The middle length of a wheelchair's lift arm, two per chair and 300 a year.
- At each end a machined head plugs in with a tongue 74.5 x 16.5 mm and 35 long. The heads' shoulders face each other 361 mm apart when their pivots are at the right distance of 445 mm.
- Each tongue starts 2.75 mm out from the heads' inner face and has two M4 threads in its lower edge, 13 and 27 mm from the shoulder and 15.5 mm from that face.
- Two steel links, 8 mm thick, run through and sweep up to 34 mm either side of the centre line. Beside them pass two 4.5 mm cables.
- An actuator's cover passes outside; keep within 25 mm of the heads' inner face.
- Load: 0.7 kN of pull along the arm, and 85 N sideways at the far end when a hanging user swings.
- Wiped down often, knocked in vans.

Links and cables have to pass through, so the arm is a box. I make it 80 x 22 mm outside with 2.5 mm walls. The 75 mm inside leaves the links 3.5 mm at their widest sweep. The 17 mm depth takes 8 mm of link and 4.5 of cable side by side.

The section is the same all along, so it is an extruded 6063 profile, sawn and milled to length. That length matters: it sets the distance between the pivots, and with it the run of the links. Hence the milled ends at 361 mm.

Strength is ample. Sideways, 85 N on 445 mm makes 38 N m, which is about 10 MPa. The tongues are bonded in, with 0.25 mm a side for the glue. Four 4.5 mm holes in the lower wall take the screws, where they show least.

CAD program (FreeCAD, mm):

```python
"""Arm tube.

x runs along the arm from one pivot, so the heads' shoulders lie at 42 and 403; y points up from the centre line, z outward from the heads' inner face.
"""

import FreeCAD as App
import Part
from FreeCAD import Vector

ARM_L = 445
ARM_H = 80
ARM_T = 22
ARM_WALL = 2.5
ARM_CAP = 42
ARM_SCREW_X = (55, 69)
ARM_SCREW_Z = 15.5
CLEAR = {3: 3.4, 4: 4.5, 5: 5.5, 6: 6.6, 8: 9}
PY = Vector(0, 1, 0)


def length_of(y0, y1, z0, z1, r):
    """A length of a rounded profile along x, between the heads' shoulders."""
    box = Part.makeBox(ARM_L - 2 * ARM_CAP, y1 - y0, z1 - z0, Vector(ARM_CAP, y0, z0))
    return box.makeFillet(r, [e for e in box.Edges if e.BoundBox.XLength > 1])


ARM_SCREWS = [*ARM_SCREW_X, *[ARM_L - x for x in ARM_SCREW_X]]
ARM_HOLES = [
    Part.makeCylinder(CLEAR[4] / 2, ARM_WALL + 1, Vector(x, -ARM_H / 2, ARM_SCREW_Z), PY)
    for x in ARM_SCREWS
]

h, t = ARM_H / 2, ARM_WALL
tube = length_of(-h, h, 0, ARM_T, 2.5)
tube = tube.cut(length_of(t - h, h - t, t, ARM_T - t, 0.4))
tube = tube.cut(ARM_HOLES)

result = tube
Part.show(result)
```
